On a wheel axle, two tapered roller bearings 30207 sit back to back, and this part keeps their inner rings apart. The rings have a 35 mm bore and stand 53.5 mm apart nominally; the axle between them is 35 mm in diameter at most, and the housing around is 64 mm in bore. An M35 x 1.5 locknut, tightened to 120 N m, clamps the whole stack with about 17 kN. Each assembled axle must end with 0.02 to 0.08 mm of end play, although the castings and bearings vary by more than that. The part turns with the axle in grease. Four go into each vehicle, 600 a year in all.

The length matters here; the diameters hardly do. Standard S235 pipe of 42.4 x 3.2 mm suits: its 36 mm bore clears the axle by 0.5 mm all round, and it stays well inside the housing.

Its section is 394 mm², so the locknut's 17 kN gives 43 MPa. The pipe shortens by 43 x 53.5 / 210,000 = 0.011 mm, over half of the least end play allowed, so the ground length makes up for it. The nut can then be made fully tight without loading the rollers.

The pipe is sawn with stock at both ends. One end is ground square; the other is ground to the gap between the inner rings, measured on its own axle unit with both bearings seated free of play, plus 0.06 mm: 0.05 mm for the end play and 0.01 mm for the shortening. The gap is nominally 53.5 mm. Grinding to suit takes up the variation of housing and bearings, which a fixed length could not do. Grease protects it, so it needs no coating.

The model, in CadQuery:

```python
"""Bearing spacer. Stands between the cones, so that the locknut is tightened to 120 N m and no cone creeps. It is ground to suit its unit, for 0.02 to 0.08 of end play."""

import cadquery as cq

BEARING_T = 18.25
CONE_W = 17
INNER_SHOULDER = 64
OUTER_SHOULDER = 115
SPACER_D, SPACER_WALL, SPACER_AT = 42.4, 3.2, INNER_SHOULDER - BEARING_T + CONE_W
SPACER_LONG = OUTER_SHOULDER + BEARING_T - CONE_W - SPACER_AT

spacer = (
    cq.Workplane("XY")
    .circle(SPACER_D / 2)
    .circle(SPACER_D / 2 - SPACER_WALL)
    .extrude(SPACER_LONG)
)

result = spacer
```
